A robot's wrist has two short shafts of the same kind, each with a bevel gear at its inner end and a spur gear at its outer end. Datum: the inner face of the inner bearing, in mm, positive outward.

- Bearings, 12 mm bore: 0 to 8 and 35 to 43, in a steel carrier.
- Bevel gear, 12 mm bore: −17 to −1, with a 1 mm shim toward the bearing and 0.5 mm of shims on its inner side. The shims are changed to set the mesh.
- Spur gear, 12 mm bore: 44 to 63, with a 1 mm shim toward the bearing.
- Both gears have keyways for 4 × 4 × 12 mm keys.
- Room: from −23, where other shafts meet, to a cover at 67.
- Torque 9.5 N m at peak, 3,000 rpm, both directions, in fluid grease.
- 600 a year.

Everything on this shaft has a 12 mm bore, so it can be a plain piece of bought ground shafting, hardened, with no diameter left to turn. It is cut to 85.5 mm and faced, and then needs only two grooves and two keyseats.

No shoulder is needed. The gears clamp toward the two bearings from outside, and a snap ring at each end, in an 11.4 mm groove, holds the stack. The shims can be moved from one side of the bevel gear to the other, and the gear stays tight.

The keyseats are 2.5 mm deep and 12 long, starting 4.5 mm from each end, so each lies wholly within its gear. There the shaft is weakest: counted as a 9.5 mm bar, it sees 56 MPa of shear at 9.5 N m. The bevel gear's teeth, at a mean radius of 17.5 mm, also push with 542 N, 10 mm from the keyseat's end at the bearing. With their thrust that bends the shaft there by 5.5 N m, or 65 MPa. Together this counts as √(65² + 3 × 56²) = 117 MPa. Doubled for the keyseat's notch it is 234 MPa, under the 270 or so that the core of such steel bears with reversing load.

The ends lie at −20 and 65.5, inside the room at both sides.

The part in build123d (millimetres):

```python
"""Cross shaft. z = 0 is its inner end, at -20 from the brief's datum, and z points outward."""

import math
from dataclasses import dataclass
from functools import cache
from build123d import *

X = Vector(1, 0, 0)
Z = Vector(0, 0, 1)
KEY = {4: (1.5, 1.8), 6: (2.5, 2.8), 8: (3, 3.3), 10: (3, 3.3)}  # DIN 6885 by width: stands out of the shaft, depth in the hub


def frame(origin, z, x=X):
    return Plane(origin=origin, x_dir=x, z_dir=z)


def level(z):
    return Plane.XY.offset(z)


def across_x(x):
    """The plane at x, drawn in y and z."""
    return Plane.YZ.offset(x)


def outline(points):
    """A polygon of (x, y) or (x, y, corner radius)."""
    spots, turns = [Vector(p[0], p[1]) for p in points], []
    for k, (spot, point) in enumerate(zip(spots, points)):
        if len(point) < 3:
            turns.append((spot,))
            continue
        back, on = (spots[k - 1] - spot).normalized(), (spots[(k + 1) % len(spots)] - spot).normalized()
        half, r = math.radians(back.get_angle(on)) / 2, point[2]
        turns.append((spot + back * r / math.tan(half), spot + (back + on).normalized() * (r / math.sin(half) - r), spot + on * r / math.tan(half)))
    edges = []
    for turn, after in zip(turns, turns[1:] + turns[:1]):
        edges += [Edge.make_three_point_arc(*turn)] if len(turn) == 3 else []
        edges += [Edge.make_line(turn[-1], after[0])] if (turn[-1] - after[0]).length > 1e-6 else []
    return Wire(edges)


def belt(circles, inset=0.0):
    """The outline drawn tight round circles (x, y, r), taken anticlockwise."""
    ways = [math.atan2(b[1] - a[1], b[0] - a[0]) - math.acos((a[2] - b[2]) / math.dist(a[:2], b[:2])) for a, b in zip(circles, circles[1:] + circles[:1])]
    on = lambda c, way: Vector(c[0] + (c[2] - inset) * math.cos(way), c[1] + (c[2] - inset) * math.sin(way))
    edges = []
    for k, circle in enumerate(circles):
        sweep = (ways[k] - ways[k - 1]) % math.tau
        edges.append(Edge.make_three_point_arc(on(circle, ways[k - 1]), on(circle, ways[k - 1] + sweep / 2), on(circle, ways[k])))
        edges.append(Edge.make_line(on(circle, ways[k]), on(circles[(k + 1) % len(circles)], ways[k])))
    return Wire(edges)


def prism(wire, plane, length):
    return Solid.extrude(plane * Face(wire), plane.z_dir * length)


def turned(profile, plane=Plane.XY):
    """The profile (r, z) revolved about the plane's normal."""
    return Solid.revolve(Plane.XZ * Face(outline(profile)), 360, Axis.Z).moved(plane.location)


def stepped(steps, start=0, bore=0, broken=0.5):
    """The profile of a stepped shaft or hub: steps of (diameter, length), with outer corners broken."""
    points, z = [(bore / 2, start)], start
    for k, (d, length) in enumerate(steps):
        first = broken if k == 0 or steps[k - 1][0] < d else 0
        last = broken if k == len(steps) - 1 or steps[k + 1][0] < d else 0
        points += [(d / 2 - first, z)] * bool(first) + [(d / 2, z + first), (d / 2, z + length - last)] + [(d / 2 - last, z + length)] * bool(last)
        z += length
    return points + [(bore / 2, z)]


def cut(*tools):
    add(list(tools), mode=Mode.SUBTRACT)


@dataclass(frozen=True)
class SnapRing:
    """A snap ring without lugs, SW for a shaft or SB for a bore. z = 0 is the face that bears on the work."""

    d: float
    groove_d: float
    thick: float
    wide: float
    edge: float = 1.5  # of a shaft, beyond the ring

    @property
    def name(self):
        return f"{'SW' if self.groove_d < self.d else 'SB'}{self.d}"

    @property
    def slot(self):
        return self.thick + 0.1

    @property
    def end(self):
        """From the work to the shaft's end."""
        return self.thick + self.edge

    @property
    def diameters(self):
        return sorted((self.groove_d, self.groove_d + math.copysign(2 * self.wide, self.d - self.groove_d)))

    def groove(self, plane):
        bore, outside = self.diameters
        return turned(stepped([(outside, self.slot)], bore=bore, broken=0), plane)


SW12 = SnapRing(12, 11.4, 1, 1.3)


def down(z):
    return frame((0, 0, z), -Z)


@dataclass(frozen=True)
class Gear:
    """A keyed gear. steps are (diameter, length) along z, with 0 for the toothed one; the key lies on +x."""

    module: float
    teeth: int
    bore: float
    key: int
    steps: tuple

    @property
    def tip_d(self):
        return self.module * (self.teeth + 2)

    @property
    def span(self):
        start = sum(length for _, length in self.steps[:[d for d, _ in self.steps].index(0)])
        return start, start + dict(self.steps)[0]

    @property
    def end(self):
        return sum(length for _, length in self.steps)


@dataclass(frozen=True)
class Mitre(Gear):
    """A straight bevel gear for 1 : 1. z = 0 is the cones' apex; steps are the hub's, from the back of the teeth on."""

    face: float
    recess: tuple = ()  # diameter and floor, for the snap ring and its shim

    @property
    def cone(self):
        return self.module * self.teeth / 2 * math.sqrt(2)

    def heel(self, height):
        """(r, z) on the back cone, so many modules above the pitch circle."""
        return (self.cone + height * self.module) / math.sqrt(2), (self.cone - height * self.module) / math.sqrt(2)

    def toe(self, height):
        return tuple(v * (1 - self.face / self.cone) for v in self.heel(height))

    @property
    def front(self):
        return math.ceil(self.toe(1)[1] * 2) / 2

    @property
    def floor(self):
        return self.recess[1] if self.recess else self.front

    @property
    def ring_z(self):
        """The snap ring before its shim."""
        return self.floor - RING_SHIM

    @property
    def back(self):
        return math.ceil(self.heel(-1.6)[1])

    @property
    def end(self):
        return self.back + super().end

    @property
    def seat(self):
        """The bearing or shoulder behind its shim."""
        return self.end + SHIM


SHIM = 1
RING_SHIM = 0.5
CHEEK_GEAR = Gear(2, 47, 12, 4, ((0, 10), (24, 9)))
SMALL_MITRE = Mitre(2.5, 16, 12, 4, ((24, 7),), 7)
SHAFT_KEY, KEY_IN = (4, 12), 4.5  # width and length; from the shaft's end
CHEEK_OUT = 74
CROSS_SHAFT = (12, SMALL_MITRE.ring_z - SW12.end, CHEEK_OUT + SHIM + CHEEK_GEAR.end + SW12.end)  # diameter, from, to; counted from the bevel gears' apex, at -31 from the brief's datum


def gear_seat(snap_ring, end):
    """The groove and the keyseat for a gear at a shaft's end, which looks outward and has the key on its x."""
    width, long = SHAFT_KEY
    slot = belt([(0, -KEY_IN - width / 2, width / 2), (0, -KEY_IN - long + width / 2, width / 2)])
    return snap_ring.groove(end.offset(-snap_ring.end)), prism(slot, across_x(snap_ring.d / 2 + KEY[width][0] - width), width).moved(end.location)


def keyed_shaft(snap_ring, length, bore=0, stops=()):
    """A shaft along z with a gear's seat at each end, and a groove under each of the stops."""
    with BuildPart() as part:
        add(turned(stepped([(snap_ring.d, length)], bore=bore)))
        cut(*gear_seat(snap_ring, down(0)), *gear_seat(snap_ring, level(length)), *[snap_ring.groove(down(z)) for z in stops])
    return part.part


@cache
def make_cross_shaft():
    return keyed_shaft(SW12, CROSS_SHAFT[2] - CROSS_SHAFT[1])


result = make_cross_shaft()
```
